Design the fixed body of our wafer stage's lift. It rides on a 150 mm square forcer with M4 threads at radius 70, front, rear, left and right. Places are x/y from the stage's axis, z from the forcer's top, in mm.

It holds:
- a bushing, Ø42, z 0–35
- the lift screw's 608 bearing, Ø22×7, from z 37, pushed up with 280 N
- the rotary gear's bearing, bore 40, z 40–47
- four levers, 6 thick, on Ø4 pivots at radius 35, z 10, 140 N each; they raise Ø8 pins at radius 58
- ball bushes, Ø15×24, from z 22, on the front and rear pins
- two steppers, 42.3 square, 34 long, hanging from plates at z 39; axes 49.3/49.3, −49.5/49.5; M4 at 18.8/49.3, 49.3/18.8, −49.5/19, −19/49.5
- a stop rod, Ø8, head Ø12×4, stroke 10.2, at −16/−50
- springs, Ø7, at ±52/−16, hooked at z 6
- M3 brackets: ±13/70.5, −70.5/±13; on y −26, x −60, −44 (z 32) and 44, 60 (z 17).

Weight costs speed. 100 a year.

Bearings, bushes and pivots must stand true to each other, so one solid piece holds them all. It moves with the stage, hence 6061 aluminium, milled from bar and anodised.

Seen from above it is a cross, with arms 52 mm wide and 150 mm from tip to tip. Each arm holds one lever and pin, and the steppers hang in two of the corners, about 2 mm clear. At 39 mm high, the body keeps the 34 mm motors 5 mm above the forcer.

The screw's bearing sits inside the boss that carries the gear's bearing, which saves stacking them. It goes in from below and pushes up against a shoulder. Bushing and screw seats are cut in one set-up, and so are the seats above.

The levers run in slots of 6.2 mm. Their pivot holes go right through the arms, so that a pin can be driven out again.

The ball bushes' seats are 15.03 mm wide. The bushes are bonded, not pressed, and so line up with their pins. The stop rod's head runs in a 13 mm bore, 14.2 mm deep: 4 mm of head and 10.2 of stroke.

The part in FreeCAD (millimetres):

```python
"""Z body."""

import math
import FreeCAD as App
import Part
from FreeCAD import Vector

UP = Vector(0, 0, 1)
DOWN = Vector(0, 0, -1)
FRONT = Vector(0, -1, 0)
BACK = Vector(0, 1, 0)


def grid(xs, ys, zs=(0,)):
    return [Vector(x, y, z) for x in xs for y in ys for z in zs]


def span(size, middle=0):
    return (middle - size / 2, middle + size / 2)


def polar(radius, angle, z=0):
    return Vector(radius * math.cos(math.radians(angle)), radius * math.sin(math.radians(angle)), z)


CLEAR = {3: 3.4, 4: 4.5, 5: 5.5, 6: 6.6, 8: 9, 10: 11}
PITCH = {2: 0.4, 3: 0.5, 4: 0.7, 5: 0.8, 6: 1, 8: 1.25, 10: 1.5, 12: 1.75, 16: 2}
TAP_DRILL = {2: 1.6, 3: 2.5, 4: 3.3, 5: 4.2, 6: 5, 8: 6.8, 10: 8.5, 12: 10.2, 16: 14}
PRESS = 0.02
BOND_PLAY = 0.03
FORCER = 150
HOME_SCREWS = grid(span(16), [0], [-13])
Z_HALF = 5.1
Z_BODY_H, Z_ARM = 39, 52
Z_BODY_SCREWS = [polar(70, 90 * k) for k in range(4)]
BRIDGE_SCREWS = grid(span(26), [70.5], [Z_BODY_H])
Y_TOW_SCREWS = [Vector(-p.y, p.x, p.z) for p in BRIDGE_SCREWS]
PIN_R = 58
PIN_D = 8
BALL_BUSH, BALL_BUSH_Z, PIN_WAY = (PIN_D, 15, 24), 22, 12  # LM8; each is matched to its pin for 0.003 of preload, which its bonded seat leaves as it is
GUIDE_PINS = grid([0], span(2 * PIN_R), [BALL_BUSH_Z])  # the front and rear pins guide; the left and right ones only lift
LIFT_PINS = [polar(PIN_R, 90 * k) for k in range(4)]
LEVER_ARM = 23
LEVER_Z = 10
LEVER_T = 6
PIVOT_D = 4
PIVOT_R = PIN_R - LEVER_ARM
LEVER_SLOT = (LEVER_T + 0.2, 19)
BUSHING_D = 42
BUSHING_H = 35
SCREW_BEARING = (8, 22, 7)
SCREW_BEARING_Z = 37
SCREW_NECK = 19
BELT_CENTRES = 69.71
GEAR_MODULE = 0.5
SECTOR_TEETH = 260
PINION_TEETH = 20
GEAR_CENTRES = GEAR_MODULE * (SECTOR_TEETH + PINION_TEETH) / 2
GEAR_BEARING, GEAR_Z = (40, 52, 7), Z_BODY_H + 1  # 6808
Z_MOTOR_ANGLE, THETA_MOTOR_ANGLE = 45, 135
MOTOR_PLATE_SCREWS = [Vector(-30.5, 0, 0), Vector(0, -30.5, 0)]
MOTOR_SEATS = [
    App.Placement(polar(r, a, Z_BODY_H), App.Rotation(UP, a - 45))
    for r, a in ((BELT_CENTRES, Z_MOTOR_ANGLE), (GEAR_CENTRES, THETA_MOTOR_ANGLE))
]
SPRING_XS, SPRING_Y, SPRING_Z, SPRING_HOLE, STOP_AT, STOP_D = span(104), -16, 6, 9, Vector(-16, -50, 0), 8
SPRING_PIN_D = 3
HOMES = {
    "z": App.Placement(Vector(SPRING_XS[0], -Z_ARM / 2, 45), App.Rotation(UP, 180)),
    "theta": App.Placement(Vector(SPRING_XS[1], -Z_ARM / 2, 30), App.Rotation(UP, 180)),
}


def holes(d, points, way, depth):
    return [Part.makeCylinder(d / 2, depth, p, way) for p in points]


def tapped(d, points, way, depth):
    """Blind threads; the tap drill goes three pitches deeper."""
    return holes(d, points, way, depth) + holes(TAP_DRILL[d], points, way, depth + 3 * PITCH[d])


arm = Z_ARM / 2
body = Part.makeBox(FORCER, Z_ARM, Z_BODY_H, Vector(-FORCER / 2, -arm, 0))
body = body.fuse(Part.makeBox(Z_ARM, FORCER, Z_BODY_H, Vector(-arm, -FORCER / 2, 0))).removeSplitter()
uprights = [e for e in body.Edges if abs(e.CenterOfMass.z - Z_BODY_H / 2) < 0.001]
body = body.makeFillet(6.5, uprights)
body = body.fuse(Part.makeCylinder((GEAR_BEARING[0] + 3) / 2, GEAR_Z))
body = body.fuse(Part.makeCylinder((GEAR_BEARING[0] - BOND_PLAY) / 2, GEAR_Z + GEAR_BEARING[2]))
body = body.removeSplitter()

body = body.cut(Part.makeCylinder(BUSHING_D / 2, BUSHING_H))
body = body.cut(Part.makeCylinder((SCREW_BEARING[1] - PRESS / 2) / 2, SCREW_BEARING_Z + SCREW_BEARING[2]))
body = body.cut(Part.makeCylinder(SCREW_NECK / 2, 2 * Z_BODY_H))

slot = Part.makeBox(PIN_R, LEVER_SLOT[0], LEVER_SLOT[1], Vector(0, -LEVER_SLOT[0] / 2, 0))
pivot = Part.makeCylinder((PIVOT_D - PRESS) / 2, Z_ARM, Vector(PIVOT_R, arm, LEVER_Z), FRONT)  # through, so that the pin can be driven out
for k in range(4):
    body = body.cut(slot.rotated(Vector(0, 0, 0), UP, 90 * k))
    body = body.cut(pivot.rotated(Vector(0, 0, 0), UP, 90 * k))

cuts = holes(PIN_WAY, LIFT_PINS, UP, Z_BODY_H)
cuts += holes(BALL_BUSH[1] + BOND_PLAY, GUIDE_PINS, UP, Z_BODY_H)
cuts += holes(CLEAR[4], Z_BODY_SCREWS, UP, Z_BODY_H)
for seat in MOTOR_SEATS:
    cuts += tapped(4, [seat.multVec(p) for p in MOTOR_PLATE_SCREWS], DOWN, 10)
cuts += tapped(3, BRIDGE_SCREWS + Y_TOW_SCREWS, DOWN, 6.5)
for home in HOMES.values():
    cuts += tapped(3, [home.multVec(p) for p in HOME_SCREWS], BACK, 6)
cuts += holes(SPRING_HOLE, grid(SPRING_XS, [SPRING_Y]), UP, Z_BODY_H)
cuts += holes(SPRING_PIN_D - PRESS, grid(SPRING_XS, [-arm], [SPRING_Z]), BACK, arm)
cuts += holes(STOP_D + 1, [STOP_AT], UP, Z_BODY_H)
cuts += holes(STOP_D + 5, [STOP_AT], UP, 2 * Z_HALF + 4)
for tool in cuts:
    body = body.cut(tool)

result = body.removeSplitter()
Part.show(result)
```
